This part joins the air cylinder of a press welder to the plate that carries the tooling.

- Datum: the plate's top face, on the press axis.
- Plate: 19 mm thick, with a 30 mm bore and four holes on a 70 mm circle. M8 screws come up through these and stand 16 mm above the plate.
- Piston rod: M20 x 1.5, 40 mm long, with its shoulder 102 mm above the datum and a 10 mm lock nut against that.
- A shoulder screw, 16 mm with an M12 thread 18 mm long, comes up through the bore and hangs the tooling on springs. Its shoulder must stop 5 mm below the datum.
- Room: the fixed head plate is 93 mm above the datum with the press raised. Two hand knobs leave a radius of 65 mm.
- Forces: 4.7 kN down, 4.4 kN up, and 3.4 kN of spring pull on the M12 thread.
- 250 strokes an hour, indoors; 200 pieces a year.

But for the four screw holes, everything here is round and on one axis, so the ram is turned from C45 bar and tapped from both ends.

It stands 92 mm above the plate. With the 10 mm lock nut that fills the 102 mm to the rod's shoulder, and it passes 1 mm under the head plate. The rod then has 30 mm of thread in a hole 36 mm deep.

The body is 60 mm across, and the flange 90 x 22 mm. On their 70 mm circle the M8 holes just miss the body, so they can be tapped right through. If the cylinder lifts against a jam, each screw sees 4400 / 4 / 36.6 = 30 N/mm².

Below the flange, a 29.96 mm spigot centres the ram in the plate. It is 5 mm long because its end face stops the shoulder screw, and so sets the springs without any adjustment.

Chrome keeps rust off; seats and threads are masked to hold their fits.

The model, in CadQuery:

```python
"""Ram."""

import math
import cadquery as cq


def ring(radius, angles, centre=(0, 0)):
    return [(centre[0] + radius * math.cos(math.radians(a)), centre[1] + radius * math.sin(math.radians(a))) for a in angles]


HEAD_Z = 1400
HEAD_T = 15
CYL_REACH = 51
ROD_THREAD = 20
RISER_H = 45
CYL_Z = HEAD_Z + HEAD_T + RISER_H
RAM_PLATE = (490, 340, 19)
RAM_PLATE_Z = 1288
RAM_Z = RAM_PLATE_Z + RAM_PLATE[2]
RAM_D, RAM_FLANGE_D, RAM_FLANGE_H, RAM_SPIGOT, RAM_SCREWS = 60, 90, 22, 30, ring(35, (45, 135, 225, 315))
RAM_L = CYL_Z - CYL_REACH - 10 - RAM_Z
LEVEL_Z = 1232
HANGER_SEAT = 16
DISC_SPRING, DISC_SPRINGS = (31.5, 16.3, 1.75, 2), 3  # DIN 2093 A 31.5, 2.45 high when free, in series: 3.4 kN as fitted
HANGER_L = 60
HANGER_Z = LEVEL_Z + HANGER_SEAT - DISC_SPRINGS * DISC_SPRING[3]
RAM_SPIGOT_L = RAM_Z - HANGER_Z - HANGER_L


def boss(d, start, end, at=((0, 0),)):
    return cq.Workplane("XY", origin=(0, 0, start)).pushPoints(at).circle(d / 2).extrude(end - start)


def turned(profile):
    """A profile of (radius, z), revolved about Z."""
    return cq.Workplane("XZ").polyline(profile).close().revolve(360, (0, 0, 0), (0, 1, 0))


r, spigot = RAM_D / 2, RAM_SPIGOT / 2 - 0.02
result = (
    turned([(0, -RAM_SPIGOT_L), (spigot - 1, -RAM_SPIGOT_L), (spigot, 1 - RAM_SPIGOT_L), (spigot, 0), (RAM_FLANGE_D / 2, 0), (RAM_FLANGE_D / 2, RAM_FLANGE_H - 1),
            (RAM_FLANGE_D / 2 - 1, RAM_FLANGE_H), (r, RAM_FLANGE_H), (r, RAM_L - 2), (r - 2, RAM_L), (0, RAM_L)])
    .cut(boss(ROD_THREAD, RAM_L - 36, RAM_L))  # rod end M20 x 1.5
    .cut(boss(12, -RAM_SPIGOT_L, 26))
    .cut(boss(8, 0, RAM_FLANGE_H, RAM_SCREWS))
)
```
